Right half of a toy's dart launcher, split along the barrel; 100,000 a year. Datum: bore axis at the muzzle. X rearward, Y up, in mm.

- Dart: 5.4 across, with a 4 knob at its tail, loaded from the front.
- Follower: flange 9.4 across and 2.5 long, with a flat toward this half, 4.3 from the axis. Its front face moves from X 18.5 to a stop at 3.5. A spring 9 across pushes it with 5.6 N from X 32.4.
- Trigger: a plate 3.4 thick, 8 wide, centred at X 36.5, from Y -4.5 to 6.5, with a 3.3 peg above and a 2.2 peg below. It moves 2 down, until the lower peg meets a spring seat at Y -10.5 with up to 30 N.
- Left half: sockets 5.0 across, 1.5 deep, with 2.6 holes, at (14.5, 8.5) and (48, 0.5), for 2.3 × 6 tapping screws whose heads bear 2.8 from the seam.
- Mount: a 9.15 hole in a 2 mm wall, its top at Y -16.5, axis X 42.5. The toy's body is split through this hole, and its halves close round the mount. The launcher turns 90° each way there, to body stops at X 44.5, 6.4 from the seam, held by a 9 × 1.5 O-ring centred 5.1 below that top.
- 50 N down on top.

Everything inside moves along the seam, so each half can be an open tray: the parts are laid in and the other half closes over them. ABS, injection moulded and parted on the seam, gives trays with all their guides in one shot.

A muzzle wall 3.5 mm thick has a 5.8 mm bore, flared at the mouth, and its rear face stops the follower. Ribs above and below guide the flange's round with 0.23 mm of play each, and the middle rib stands 0.55 mm off its flat. A bulkhead at X 32.4 backs the spring, and lets only the knob through, by a 4.4 mm hole. Behind it the trigger plate slides in a gap of 3.65 mm.

The mount is half of a 9 mm neck with a 13 mm flange below the body's wall, so the launcher can't be pulled off. Under the flange a groove holds the O-ring, and a lug limits the turn.

Spigots of 4.7 mm fit the left half's sockets, with 1.8 mm pilots for tapping screws.

The model, in CadQuery:

```python
"""Right launcher half."""

import math
import cadquery as cq

DRAFT = 1.5  # outer walls, degrees
RIB_DRAFT = 0.7  # screw bosses and wells, degrees; ribs and pilots have 0.55
WALL = 1.5
RIB = 1.2
C = "corner"  # marks a sharp point of an outline


def sharp(*points):
    return [(*p, C) for p in points]


SHELL = 2
SWIVEL_AT = 42.5
MOUND_TOP = -16.5
BARREL = [(0, 0), (5.8, 0.1), (6.6, 0.8), (6.8, 3), (8.3, 3.3), (8.8, 5.5), (10.2, 6.5), (10.6, 9), (10.6, 19), (11.2, 19.4), (11.2, 21), (9, 22.3), (9, 28), (0, 28)]
BREECH = [(24.5, 9.8, 2.2), (26, 12, 2.2), (29, 13, 2.3), (42, 13.4, 2.5), (53, 13.2, 2.6), (56.5, 12, 2.6), (59, 9.5, 2.6), (60.3, 6, 2.6), (60.7, 2.5, 2.6)]  # x, half size, fullness
SIGHT = [(8, 8, C), (8.8, 13), (10.8, 15), (13, 14.4), (15.3, 14.8), (17.3, 14), (18.5, 8, C)]
SIGHT_FOOT = [(7, 8, C), (7.8, 11.8), (10, 12.8), (16.5, 12.8), (18.3, 11.8), (18.8, 8, C)]
BARREL_PLATE = sharp((7.8, -1), (11.5, 3.5), (15.2, -1), (11.5, -5.5))
BREECH_BOSS = (46, -0.5)
BREECH_SEAMS = [sharp((29.5, -15), (30.4, -15), (30.4, 8), (32.4, 10), (32.4, 15), (31.5, 15), (31.5, 10.4), (29.5, 8.4)),
                sharp((35.4, 5.5), (42, 5.5), (44, 9), (53, 9), (53, 9.8), (43.5, 9.8), (41.5, 6.3), (36.2, 6.3), (36.2, 15), (35.4, 15)),
                sharp((54.3, -15), (55.2, -15), (55.2, 15), (54.3, 15))]
BREECH_PIPS, PIP_D, PIP_TOP = [(33, 2.4), (35.3, 1.6), (35, -2.6)], 1.2, 13.6
CAP_GROOVES = (-7, -3.3, 3.3, 7)
BUTTON_AT = 36.5
PILOT_D = 1.8
CLEAR_D = 2.6
BOSS_D = 4.8
SPIGOT = 1.5  # a boss stands so far into the other half
LAUNCHER_SCREWS = [((14.5, 8.5), 3.8), ((48, 0.5), 10)]
SWIVEL_D, FLANGE_D, FLANGE_AT, FLANGE, LUG_REACH, LUG_HALF = 9, 13, SHELL + 0.15, 2, 8.2, 2
RING_GROOVE = 1.9
BEAD_D = 10
BEAD = 0.6
RING_AT, SWIVEL_END = FLANGE_AT + FLANGE + RING_GROOVE / 2, FLANGE_AT + FLANGE + RING_GROOVE + BEAD
DART_D = 5.4
BUTTON_THICK = 3.4
CATCH_HALF = 4
CATCH_TOP = 6.5
CATCH_SEAT = -10.5
MUZZLE_WALL = 3.5
CHANNEL_R = 4.85
BULKHEAD = 32.4
KNOB_HOLE = 4.4


def tan(degrees):
    return math.tan(math.radians(degrees))


def running(lengths):
    """Running totals, from zero."""
    totals = [0]
    for length in lengths:
        totals.append(totals[-1] + length)
    return totals


def evenly(rows, count):
    """Rows at even steps, on curves that pass through the given ones and never overshoot them."""
    steps = [max(math.dist(a[:2], b[:2]), math.dist(a[2:4], b[2:4]), abs(a[4] - b[4])) for a, b in zip(rows, rows[1:])]
    rates = [[(v - u) / h for u, v in zip(a, b)] for a, b, h in zip(rows, rows[1:], steps)]
    slopes = [rates[0], *([2 * p * q / (p + q) if p * q > 0 else 0 for p, q in zip(a, b)] for a, b in zip(rates, rates[1:])), rates[-1]]
    out = []
    for i in range(count):
        s, k = i * sum(steps) / (count - 1), 0
        while k < len(steps) - 1 and s > steps[k]:
            s, k = s - steps[k], k + 1
        t, h = s / steps[k], steps[k]
        out.append([(1 + 2 * t) * (1 - t) ** 2 * a + t * (1 - t) ** 2 * h * p + t * t * (3 - 2 * t) * b + t * t * (t - 1) * h * q
                    for a, b, p, q in zip(rows[k], rows[k + 1], slopes[k], slopes[k + 1])])
    return out


def arch(row, lean, sink, skew):
    """Points at even steps on one section, from its first foot over the crown to its second; skew tilts the section."""
    a, b, high = cq.Vector(*row[:2]), cq.Vector(*row[2:4]), row[4] + sink
    half, way, fine = (b - a).Length / 2, (b - a).normalized(), []
    power = 2 / row[5]
    for k in range(201):
        c, s = math.cos(k * math.pi / 200), math.sin(k * math.pi / 200) if 0 < k < 200 else 0
        across = (half - min(lean * high, half / 2) * s**power) * math.copysign(abs(c) ** power, -c)
        fine.append((a + b) * 0.5 + way * across + cq.Vector(0, 0, high * s**power - sink) + skew * (high * s**power))
    run = running((q - p).Length for p, q in zip(fine, fine[1:]))
    spots = [(sum(r <= s for r in run) - 1, s) for s in (run[-1] * k / 14 for k in range(1, 14))]
    points = [fine[0], *(fine[i] + (fine[i + 1] - fine[i]) * ((s - run[i]) / (run[i + 1] - run[i])) for i, s in spots), fine[-1]]
    return points, [(way * lean + (cq.Vector(0, 0, 1) + skew) * up).normalized() * (run[-1] / 14) for up in (1, -1)]


def sculpt(rows, inset=0, count=20, ends=(0, 0), sink=0.5):
    """A smooth half body on the XY plane, lofted through arches. A row is one foot (x, y), the other foot (x, y), the height,
    and how full the arch is (2: an ellipse, 6: nearly square). inset gives the body so far inside; ends leaves rows off."""
    rows, wires = evenly(rows, count), []
    for k in range(ends[0], count - ends[1]):
        row, before, after = list(rows[k]), rows[max(k - 1, 0)], rows[min(k + 1, count - 1)]
        way = (cq.Vector(*row[2:4]) - cq.Vector(*row[:2])).normalized()
        moves = [cq.Vector(after[i] - before[i], after[i + 1] - before[i + 1]) for i in (0, 2)]
        both = moves[0] + moves[1]
        steep = [min(m.Length / max(m.cross(way).Length, 1e-6), 2.5) for m in moves]
        first = cq.Vector(*row[:2]) + way * (inset * steep[0])
        second = cq.Vector(*row[2:4]) - way * (inset * steep[1])
        row[:4] = first.x, first.y, second.x, second.y
        row[4] -= inset * min(math.hypot(1, 2 * (after[4] - before[4]) / both.cross(way).Length), 2.5)
        onward = (both - way * both.dot(way)).normalized()
        tilt = tan(1) * ((k == ends[0]) - (k == count - ends[1] - 1))
        points, tangents = arch(row, tan(DRAFT + 0.5) * max(steep), sink, onward * tilt)
        wires.append(cq.Wire.assembleEdges([cq.Edge.makeSpline(points, tangents, parameters=list(range(15)), scale=False),
                                            cq.Edge.makeLine(points[-1], points[0])]))
    return cq.Workplane(obj=cq.Solid.makeLoft(wires))


def contour(points, z=0, inset=0):
    """A closed outline through points, smooth except at corners, drawn in by inset."""
    flat = [cq.Vector(p[0], p[1], z) for p in points]
    turn = math.copysign(1, sum(a.cross(b).z for a, b in zip(flat, flat[1:] + flat[:1])))
    normals = [cq.Vector(0, 0, turn).cross(b - a).normalized() for a, b in zip(flat, flat[1:] + flat[:1])]
    moved = [p + (m + n) * (inset / (1 + m.dot(n)) if q[-1] == C else inset / (m + n).Length)
             for p, q, m, n in zip(flat, points, normals[-1:] + normals, normals)]
    count, corners = len(flat), [k for k, p in enumerate(points) if p[-1] == C]
    steps = lambda ks: running((flat[a % count] - flat[b % count]).Length for a, b in zip(ks, ks[1:]))
    runs = [range(a, b + 1) for a, b in zip(corners, corners[1:] + [corners[0] + count])]
    return cq.Wire.assembleEdges([cq.Edge.makeLine(*(moved[k % count] for k in ks)) if len(ks) == 2
                                  else cq.Edge.makeSpline([moved[k % count] for k in ks], parameters=steps(ks)) for ks in runs])


def pad(points, *levels):
    """A solid through one outline at several (z, inset) levels."""
    return cq.Workplane(obj=cq.Solid.makeLoft([contour(points, z, inset) for z, inset in levels], True))


def prism(points, z0, z1, draft=RIB_DRAFT):
    """An outline at z0, carried to z1 and narrowing on the way."""
    return pad(points, (z0, 0), (z1, abs(z1 - z0) * tan(draft)))


def block(x0, y0, x1, y1, z0, z1, draft=RIB_DRAFT):
    inset = abs(z1 - z0) * tan(draft)
    return (
        cq.Workplane("XY", origin=((x0 + x1) / 2, (y0 + y1) / 2, z0))
        .rect(x1 - x0, y1 - y0)
        .workplane(offset=z1 - z0)
        .rect(x1 - x0 - 2 * inset, y1 - y0 - 2 * inset)
        .loft(ruled=True)
    )


def lathe(profile, plane):
    """A round solid from (radius, height) points, about the plane's y axis."""
    return cq.Workplane(plane).polyline(profile).close().revolve(360, (0, 0, 0), (0, 1, 0))


def turned(at, *steps):
    """A solid about Z at a point, from (diameter, z) steps."""
    profile = [(0, steps[0][1]), *((d / 2, z) for d, z in steps), (0, steps[-1][1])]
    return lathe(profile, cq.Plane((*at, 0), (1, 0, 0), (0, -1, 0)))


def post(at, d, z0, z1, draft=RIB_DRAFT):
    """A round post of diameter d at z0, narrowing toward z1 (or widening, with a negative draft)."""
    return turned(at, (d, z0), (d - 2 * abs(z1 - z0) * tan(draft), z1))


def below(z=0):
    """All that lies under a parting plane."""
    return cq.Workplane("XY").box(600, 600, 100).translate((0, 0, z - 50))


def upright(x, y):
    """The plane whose y axis runs up Y from a point of the parting."""
    return cq.Plane((x, y, 0), (0, 0, -1), (1, 0, 0))


def together(parts):
    """Several bodies on one stack."""
    return cq.Workplane("XY").newObject([part.val() for part in parts])


def breech(inset=0, **how):
    return sculpt([(x, -half, x, half, half, n) for x, half, n in BREECH], inset, count=26, **how)


BORE = cq.Plane((0, 0, 0), (0, 0, -1), (0, -1, 0))  # its y axis runs along X


def launcher_skin():
    core = breech(0.45, ends=(1, 2), sink=1)
    seams = [prism(seam, -2, 16, -1) for seam in BREECH_SEAMS] + [block(56.2, y - 0.4, 62, y + 0.4, -2, 16, -1) for y in CAP_GROOVES]
    swivel = [(0, -SWIVEL_END - 0.1), (BEAD_D / 2 - 0.3, -SWIVEL_END), (BEAD_D / 2, 0.3 - SWIVEL_END), (BEAD_D / 2, BEAD - SWIVEL_END), (SWIVEL_D / 2, BEAD - SWIVEL_END),
              (SWIVEL_D / 2, -FLANGE_AT - FLANGE), (FLANGE_D / 2 - 0.3, 0.04 - FLANGE_AT - FLANGE), (FLANGE_D / 2, 0.3 - FLANGE_AT - FLANGE), (FLANGE_D / 2, -FLANGE_AT - 0.5),
              (FLANGE_D / 2 - 0.5, -FLANGE_AT - 0.04), (SWIVEL_D / 2, -FLANGE_AT), (SWIVEL_D / 2, 0.02), (6.1, 0.02), (6.5, 0.3), (6, 2), (7, 5), (0, 5)]
    return (
        breech()
        .cut(together(seam.cut(core) for seam in seams))
        .union(lathe(BARREL, BORE))
        .union(pad(SIGHT_FOOT, (-1, 0), (3.8, 0.2), (4.8, 1)))
        .union(pad(SIGHT, (-0.8, 0), (2, 0.2), (2.8, 0.9)))
        .union(pad(BARREL_PLATE, (8, 0), (10.9, 0.3)))
        .union(turned(BREECH_BOSS, (15, 9), (13.5, 13.5), (10.5, 14.8)))
        .union(together(turned(at, (PIP_D + 0.6, PIP_TOP - 1.2), (PIP_D, PIP_TOP - 0.2), (PIP_D - 0.5, PIP_TOP)) for at in BREECH_PIPS))
        .union(lathe(swivel, upright(SWIVEL_AT, MOUND_TOP)))
        .union(block(SWIVEL_AT - LUG_REACH, MOUND_TOP - FLANGE_AT - FLANGE + 0.15, SWIVEL_AT - 5, MOUND_TOP - FLANGE_AT - 0.15, -1, LUG_HALF, 0))  # swivel stop
        .cut(below())
    )


def pilot(at, mouth, end):
    """A cored hole for a tapping screw, with a lead-in."""
    return turned(at, (CLEAR_D, mouth - 1), (CLEAR_D - 0.2, mouth), (PILOT_D, mouth + 0.4), (PILOT_D - 2 * (end - mouth) * tan(0.55), end))


def screwed(half, screws):
    """A half with the spigots and pilots that meet the other half's wells."""
    return (
        half
        .union(together(turned(at, (BOSS_D - 0.7, -SPIGOT), (BOSS_D - 0.1, 0.3 - SPIGOT), (BOSS_D - 0.1, 0.5)) for at, _ in screws))
        .cut(together(pilot(at, -SPIGOT, depth) for at, depth in screws))
    )


front, rear = BUTTON_AT - BUTTON_THICK / 2 - 0.15, BUTTON_AT + BUTTON_THICK / 2
room = (
    breech(WALL + 0.1, ends=(2, 5), sink=1.2)
    .union(lathe([(0, MUZZLE_WALL - 0.06), (6, MUZZLE_WALL + 0.04), (7.3, 6.5), (9, 8), (9, 19.8), (7.4, 21.5), (7.6, 29), (0, 29)], BORE))
    .union(lathe([(0, -RING_AT - 0.3), (2.6, -RING_AT), (2.6, 1), (4.5, 6.5), (0, 6.5)], upright(SWIVEL_AT, MOUND_TOP)))
    .cut(below(-0.8))
    .cut(together(block(2, y - RIB / 2, BULKHEAD + 1, y + RIB / 2, -2, 16, -0.55) for y in (-CHANNEL_R - 0.7, CHANNEL_R + 0.7)))  # the follower's channel
    .cut(block(2, -RIB / 2, BULKHEAD + 1, RIB / 2, CHANNEL_R, 16, -0.55))
    .cut(together(block(x0, -14, x1, 14, -2, 16, -0.55) for x0, x1 in ((BULKHEAD, front), (rear + 0.1, rear + 0.1 + RIB))))  # guides of the catch
    .cut(together(block(front - 1, y0, rear + 1, y1, -2, 16, -0.55) for y0, y1 in ((CATCH_SEAT - 3, CATCH_SEAT - 0.04), (CATCH_TOP + 0.06, CATCH_TOP + RIB))))
    .cut(block(front - 1, -RIB / 2, rear + 1, RIB / 2, CATCH_HALF + 0.15, 16, -0.55))
    .cut(together(post(at, BOSS_D, -2, 30, -RIB_DRAFT) for at, _ in LAUNCHER_SCREWS))
)
half = (
    launcher_skin()
    .cut(room)
    .cut(lathe([(0, -1), (DART_D / 2 + 0.8, -1), (DART_D / 2 + 0.2, 0.6), (DART_D / 2 + 0.2, 5), (KNOB_HOLE / 2, 5), (KNOB_HOLE / 2, rear + 2), (0, rear + 2)], BORE))
    .cut(lathe([(0, 0), (BUTTON_THICK / 2 + 0.15, 0), (BUTTON_THICK / 2 + 0.15, 10), (0, 10)], upright(BUTTON_AT, CATCH_TOP - 1)))
)

result = screwed(half, LAUNCHER_SCREWS).mirror("XY")
```
